Background: a drone's 5 kg battery slides in from the rear and lies on a tray. Design the tray; 100 a year. Positions are x across and y rearward from the aircraft's centre, in mm.

- The pack has a stiff case, 112 wide, from y = -155 to 205.
- Four supports, 14 x 34, stand at x = ±71, y = ±125. Each has two 2.9 mm screws, 24 apart along y, which also hold a hoop's feet that reach x = ±80.
- Side rails: 2.9 mm screws from below at x = ±59.5, y = -100, 0, 100 and 180.
- Front stop: M3 screws at x = ±24, y = -177.
- A sprung latch lies under the pack from y = 140, in the tray's own plane with its top 0.3 below the tray's, and rises behind the pack. It is 36 wide up to y = 210.7, and 22 wide beyond. The tray must take its rearward push there: 147 N at 3 g.
- The box's rear hatch closes at y = 220.
- Damp air, live contacts nearby.

The supports stand 8 mm outside the pack, so the tray carries its whole weight across that gap; lengthwise the stiff case bridges from one pair to the other. The pack's middle lies at y = 25, so each rear support takes 30% of the weight, or 44 N at 3 g. Over the 15 mm from the case's edge to the screws that makes 660 N mm, or 18 MPa in a strip 36 mm wide and 2.5 mm thick. Phenolic laminate stands about 100 MPa in bending, so a plate of 2.5 mm is enough, and it does not conduct. It is routed in one outline.

It is 128 mm wide, from y = -188 to 218. At the supports it widens to 160 mm, to lie under the hoops' feet. Three openings of 70 x 54 mm save weight between the supports, where the case spans freely.

The latch lies in a window 37.5 mm wide, from y = 138.5 to 211, and springs down through it. From there a slot of 23.5 mm runs out to the rear edge. The two shoulders between them stop the latch: inside the rounded corners each bears on about 4.7 x 2.5 mm, so 147 N gives 6 MPa.

All screw holes are 3.4 mm, which leaves some play to line up rails, stop and supports.

The part in build123d (millimetres):

```python
"""Battery tray."""

from functools import cache
from build123d import *

CLEAR = {2.2: 2.5, 2.5: 2.9, 2.9: 3.4, 3: 3.4, 4: 4.5}
PLATE_T = 2.5
LEG_Y = 125
SADDLE, SADDLE_X, SADDLE_SPAN = (14, 34, 18.5), 71, 24
TRAY_W = 128
TRAY_Y = (-188, 218)
BATTERY, BATTERY_Y = (112, 360, 62), 25  # the pack's size, and the y of its middle
BATTERY_FRONT, BATTERY_BACK = BATTERY_Y - BATTERY[1] / 2, BATTERY_Y + BATTERY[1] / 2
RAIL = (6, 10)
RAIL_SCREWS_Y = (-100, 0, 100, 180)
RAIL_X = BATTERY[0] / 2 + 0.5
LATCH_Y = 140
LATCH_W = 36
LATCH_TAIL_W = 22
LATCH_SHOULDER_Y = BATTERY_BACK + 6
HOOP_HALF_W = 80
STOP_Y = BATTERY_FRONT - 6
STOP_SCREWS = [(-24, -16), (24, -16)]
SADDLES = [(x, y) for x in (-SADDLE_X, SADDLE_X) for y in (-LEG_Y, LEG_Y)]
SADDLE_HOLES = [(x, y + dy * SADDLE_SPAN / 2) for x, y in SADDLES for dy in (-1, 1)]
RAIL_HOLES = [(x * (RAIL_X + RAIL[0] / 2), y) for x in (-1, 1) for y in RAIL_SCREWS_Y]
STOP_HOLES = [(x, STOP_Y + y) for x, y in STOP_SCREWS]


@cache
def make_battery_tray():
    with BuildPart() as tray:
        with BuildSketch() as plan:
            with Locations((0, sum(TRAY_Y) / 2)):
                Rectangle(TRAY_W, TRAY_Y[1] - TRAY_Y[0])
            with GridLocations(0, 2 * LEG_Y, 1, 2):
                Rectangle(2 * HOOP_HALF_W, SADDLE[1] + 2)
            fillet(plan.vertices(), 4)
            with GridLocations(0, 70, 1, 3):
                RectangleRounded(70, 54, 12, mode=Mode.SUBTRACT)
            with Locations((0, LATCH_SHOULDER_Y)):  # the latch's window
                RectangleRounded(LATCH_W + 1.5, LATCH_SHOULDER_Y - LATCH_Y + 1.5, 1.5, align=(Align.CENTER, Align.MAX), mode=Mode.SUBTRACT)
                Rectangle(LATCH_TAIL_W + 1.5, 2 * LATCH_W, mode=Mode.SUBTRACT)
        extrude(amount=PLATE_T)
        with Locations(*SADDLE_HOLES, *STOP_HOLES, *RAIL_HOLES):
            Hole(CLEAR[3] / 2)
    return tray.part


result = make_battery_tray()
```
